The bed of a hand tile cutter: it carries the tile, the line over which it breaks and the stop that squares it. Positions are from the bed's centre, x along the cut; heights from the seats of the rail supports.

- Supports: one M8 x 20 bolt each at x = ±240, through a 4 mm sole, with a 24 x 2 mm washer and nut beneath; two 5 mm pegs each at y = ±15.5.
- Scoring wheel: runs along y = 0, lowest edge 6 mm up. At the end of its stroke its rear edge hangs at x = 186, below the tile's top, and its axle reaches 10 mm each side.
- Foam pads, 4 mm thick, lie from y = 7 to 47 on both sides. The tile must bear on the breaking line first.
- Snapping: 744 N down at x = 165, with no lasting bend.
- Four M8 bench bolts. Footprint at most 600 x 165 mm.
- Damp, grit. 40,000 a year; no squaring at assembly.

Breaking line and stop must be square without setting, so both are pressed into one tray of 2 mm S235, then pierced and powder coated.

- **Ridge:** 4.5 mm high, 0.5 mm above the pads and 1.5 mm below the wheel's lowest point. It runs on between the stop blocks. I estimate 220 MPa in it at 744 N, under the 235 MPa yield, still to be tested.
- **Stop:** two blocks at x = 179, 9 mm high, steep toward the tile and sloping behind. The 26 mm gap between them lets wheel and axle pass.
- **Deck:** 17 mm above the bench. The bolts reach 16 mm below its top, so they clear the bench by 1 mm.
- **Holes:** 9 mm for all M8 bolts and 5.3 mm for the pegs.
- **Forming:** sloped sides, 4 mm outside bends and a stepped rim. Two 3 mm grooves stiffen the deck.

The tray measures 540 x 148 mm. Ticks on the blocks read 25 to 50 mm from the ridge.

CAD program (FreeCAD, mm):

```python
"""Base. z is measured from the bench; the seats of the rail supports lie at DECK_Z."""

import math
import FreeCAD as App
import Part
from FreeCAD import Vector

SHEET = 2
BEND_R = 2 * SHEET  # outside; it leaves a radius of one thickness inside
BASE_L, BASE_W, BASE_R = 540, 148, 34
SHOULDER_Z, DECK_Z = 8, 17
SKIRT_SLOPE, DECK_SLOPE, DECK_INSET = 10, 25, 8
RIDGE_L, RIDGE_W, RIDGE_H, RIDGE_SLOPE = 440, 12, 4.5, 40
GROOVE_X0, GROOVE_Y, GROOVE_W, GROOVE_DEPTH, GROOVE_SLOPE = -217, 32, 22, 3, 60
GROOVE_X1 = 168  # ends under the pad
STOP_X, STOP_L, STOP_H, STOP_GAP = 179, 33, 9, 26
STOP_FACE_SLOPE, STOP_BACK_SLOPE, STOP_GAP_SLOPE = 10, 45, 35
TICK_FIRST, TICK_PITCH, TICK_COUNT, TICK_W, TICK_DEPTH = 25, 5, 6, 1, 0.25
TICK_X, TICK_LONG, TICK_SHORT = STOP_X + 6, 12, 7
BENCH_X, BENCH_Y, BENCH_D = 239, 47, 9  # clearance for M8 bench bolts
BOLT_X, BOLT_HOLE = 240, 9  # one M8 bolt a support
PIP_Y = 15.5
PIP_HOLE = 5.3
BASE_HOLES = [(sx * x, y, d) for sx in (-1, 1) for x, y, d in (
    (BENCH_X, -BENCH_Y, BENCH_D), (BENCH_X, BENCH_Y, BENCH_D), (BOLT_X, 0, BOLT_HOLE), (BOLT_X, -PIP_Y, PIP_HOLE), (BOLT_X, PIP_Y, PIP_HOLE))]
UP = Vector(0, 0, 1)


def level(body, z):
    """The edges that lie flat at height z."""
    return [e for e in body.Edges if not e.Degenerated and all(abs(p.z - z) < 1e-3 for p in e.discretize(3))]


def prism(points, direction):
    """The polygon through the points, extruded."""
    return Part.Face(Part.makePolygon(points + points[:1])).extrude(direction)


def sloped_bar(length, width, height, slope):
    """A bar along x with sloping long sides that stands on the origin."""
    inset = height * math.tan(math.radians(slope))
    x, y = length / 2, width / 2
    return prism(
        [Vector(-x, -y, 0), Vector(-x, y, 0), Vector(-x, y - inset, height), Vector(-x, inset - y, height)],
        Vector(length, 0, 0))


def sloped_corner(x, y, radius, height, slope, start, sweep):
    """The part of a cone about (x, y) that begins at the angle start."""
    inset = height * math.tan(math.radians(slope))
    cone = Part.makeCone(radius, radius - inset, height, Vector(x, y, 0), UP, sweep)
    return cone.rotated(Vector(x, y, 0), UP, start)


def rounded_slab(length, width, radius, z, height, slope):
    """A slab with rounded corners and sloping sides that stands at height z."""
    x, y = length / 2 - radius, width / 2 - radius
    bar = sloped_bar(2 * x, width, height, slope)
    others = [sloped_bar(2 * y, length, height, slope).rotated(Vector(0, 0, 0), UP, 90)]
    for cx, cy, start in ((x, y, 0), (-x, y, 90), (-x, -y, 180), (x, -y, 270)):
        others.append(sloped_corner(cx, cy, radius, height, slope, start, 90))
    return bar.multiFuse(others).removeSplitter().translated(Vector(0, 0, z))


def sloped_slot(length, width, height, slope):
    """A slot shape along x with sloping sides that stands on the origin."""
    x = (length - width) / 2
    return sloped_bar(2 * x, width, height, slope).multiFuse([
        sloped_corner(x, 0, width / 2, height, slope, -90, 180),
        sloped_corner(-x, 0, width / 2, height, slope, 90, 180),
    ]).removeSplitter()


def shoulder_face(body):
    """The flat ring at the height of the shoulder."""
    return next(f for f in body.Faces if all(abs(v.Z - SHOULDER_Z) < 1e-3 for v in f.Vertexes))


def make_base_form():
    """The solid under the base's painted face."""
    # two stop blocks, steep toward the tile, that run out over the deck's sides; the wheel sinks between them
    stops = prism([
        Vector(STOP_X, -BASE_W, DECK_Z),
        Vector(STOP_X + STOP_L, -BASE_W, DECK_Z),
        Vector(STOP_X + STOP_L - STOP_H * math.tan(math.radians(STOP_BACK_SLOPE)), -BASE_W, DECK_Z + STOP_H),
        Vector(STOP_X + STOP_H * math.tan(math.radians(STOP_FACE_SLOPE)), -BASE_W, DECK_Z + STOP_H),
    ], Vector(0, 2 * BASE_W, 0))
    mouth = STOP_GAP / 2 + STOP_H * math.tan(math.radians(STOP_GAP_SLOPE))
    gap = prism([
        Vector(STOP_X, -STOP_GAP / 2, DECK_Z),
        Vector(STOP_X, STOP_GAP / 2, DECK_Z),
        Vector(STOP_X, mouth, DECK_Z + STOP_H),
        Vector(STOP_X, -mouth, DECK_Z + STOP_H),
    ], Vector(STOP_L, 0, 0))
    form = Part.makeBox(BASE_L, 2 * BASE_W, DECK_Z, Vector(-BASE_L / 2, -BASE_W, 0))
    form = form.fuse(stops.cut(gap)).removeSplitter()
    form = form.makeFillet(BEND_R, [
        e for e in form.Edges if e.CenterOfMass.z > DECK_Z + 1 and abs(e.CenterOfMass.y) < BASE_W - 1])
    form = form.makeFillet(3, [
        e for e in level(form, DECK_Z) if abs(e.CenterOfMass.x) < BOLT_X and abs(e.CenterOfMass.y) < BASE_W - 1])

    # breaking ridge; it runs on between the stop blocks, where the deck bends most
    ridge = sloped_slot(RIDGE_L, RIDGE_W, RIDGE_H, RIDGE_SLOPE).translated(Vector(0, 0, DECK_Z))
    form = form.fuse(ridge)
    form = form.makeFillet(2, [
        e for e in level(form, DECK_Z)
        if abs(e.CenterOfMass.x) < RIDGE_L / 2 and abs(e.CenterOfMass.y) < RIDGE_W / 2 + 1])
    form = form.makeFillet(BEND_R, level(form, DECK_Z + RIDGE_H))

    # stiffening grooves
    groove = sloped_slot(GROOVE_X1 - GROOVE_X0, GROOVE_W, GROOVE_DEPTH, GROOVE_SLOPE)
    groove = groove.rotated(Vector(0, 0, 0), Vector(1, 0, 0), 180)
    for y in (-GROOVE_Y, GROOVE_Y):
        form = form.cut(groove.translated(Vector((GROOVE_X0 + GROOVE_X1) / 2, y, DECK_Z)))
    rims = [e for e in level(form, DECK_Z) if abs(abs(e.CenterOfMass.y) - GROOVE_Y) < GROOVE_W / 2 + 1]
    form = form.makeFillet(6, rims + level(form, DECK_Z - GROOVE_DEPTH))

    # the deck's sloping sides
    form = form.common(rounded_slab(
        BASE_L - 2 * DECK_INSET, BASE_W - 2 * DECK_INSET, BASE_R - DECK_INSET, SHOULDER_Z, DECK_Z + STOP_H, DECK_SLOPE))
    sides = [f for f in form.Faces if any(v.Z < SHOULDER_Z + 1 for v in f.Vertexes)]
    form = form.makeFillet(BEND_R, [
        e for f in sides for e in f.Edges if all(v.Z > SHOULDER_Z + 1 for v in e.Vertexes)])

    # skirt and shoulder
    form = form.fuse(rounded_slab(BASE_L, BASE_W, BASE_R, 0, SHOULDER_Z, SKIRT_SLOPE))
    inner = min(shoulder_face(form).Wires, key=lambda w: w.Length)
    form = form.makeFillet(2.5, inner.Edges)
    outer = max(shoulder_face(form).Wires, key=lambda w: w.Length)
    return form.makeFillet(BEND_R, outer.Edges)


def make_ticks():
    """The scale on both stop blocks, read from the ridge: a long tick at every 10 mm."""
    ticks = []
    for k in range(TICK_COUNT):
        length = TICK_LONG if k % 2 else TICK_SHORT
        y = TICK_FIRST + k * TICK_PITCH
        for side in (-y, y):
            ticks.append(Part.makeBox(
                length, TICK_W, TICK_DEPTH, Vector(TICK_X, side - TICK_W / 2, DECK_Z + STOP_H - TICK_DEPTH)))
    return Part.makeCompound(ticks)


holes = Part.makeCompound([
    Part.makeCylinder(d / 2, SHEET + 2, Vector(x, y, DECK_Z - SHEET - 1)) for x, y, d in BASE_HOLES])

form = make_base_form().Solids[0]
bottom = min(form.Faces, key=lambda f: f.CenterOfMass.z)
base = form.makeThickness([bottom], -SHEET, 1e-4, True)

result = base.cut(make_ticks()).cut(holes)
Part.show(result)
```
